A bicycle's crank shaft has gently blended shoulders, against which a bearing can't sit squarely. A separate piece is needed to fill the space and back the bearing up.

Measured outwards from the end of the shaft's 18 mm middle:

- The shaft narrows by a cone, 30 degrees to the axis, to a 16 mm seat (16.009 mm at most). A 5 mm radius blends the two.
- The bearing's inner ring has its face at 5 mm on the right and 5.2 mm on the left. The ring is 16 mm in bore and 20 mm outside, with 0.3 mm chamfers at the bore.
- Outside 20 mm diameter lies the bearing's seal, which must not be touched.
- A fixed tube of 28 mm bore surrounds the piece, which turns with the shaft. The tube alone spaces the bearings, so the left piece must be fitted clear of its ring.
- It takes 300 N of side thrust from the ring, occasionally.
- It slips on over the shaft's end by hand.
- Grease and some damp, -20 to +60 °C.

Each unit uses two, so 400,000 are needed a year.

The thrust is small and the inside shape is awkward to cut, which points to injection moulding. Acetal is stiff, stands grease and damp, and needs no finishing.

The inside copies the shaft: a 30 degree cone, a 5 mm blend and a 16.1 mm bore, which slips over the largest seat with about 0.09 mm to spare. The cone's straight part, about 0.5 mm long, takes the thrust. Its projected area is some 16 mm², so 300 N gives 19 MPa, which acetal carries for short spells.

At 5 mm long, the piece meets the right ring and stands 0.2 mm clear of the left one. It ends in a flat face 20 mm across, matching the inner ring and staying off the seal. The outside widens to 22 mm at the other end. That keeps the wall near 2 mm at both ends and lets the part leave the cavity freely. The mould parts at this wide end, and one core forms both cone and bore.

CAD program (OpenSCAD, mm):

```openscad
// Stopper.

$fn = 96;

BEARING_BORE = 16;
INNER_RING_D = 20;
// each shoulder is a cone, ground in one blend with its seat
MIDDLE_D = 18;
SHOULDER_ANGLE = 30;
SHOULDER_R = 5;
STOPPER_L = 5;
STOPPER_D = 22;
STOPPER_BORE = BEARING_BORE + 0.1;

// How far a shoulder's cone runs from the spindle's middle diameter down to d.
function cone_length(d) = (MIDDLE_D - d) / 2 / tan(SHOULDER_ANGLE);

root = [STOPPER_BORE / 2, cone_length(STOPPER_BORE)];
blend_centre = root + SHOULDER_R * [1, tan(SHOULDER_ANGLE / 2)];

module section() {
    polygon(concat(
        [
            [MIDDLE_D / 2, 0],
            [STOPPER_D / 2, 0],
            [INNER_RING_D / 2, STOPPER_L],
            [STOPPER_BORE / 2, STOPPER_L]
        ],
        [for (i = [0:8])
            let (a = 180 + i * SHOULDER_ANGLE / 8)
            blend_centre + SHOULDER_R * [cos(a), sin(a)]]
    ));
}

module stopper() {
    rotate_extrude() section();
}

stopper();
```
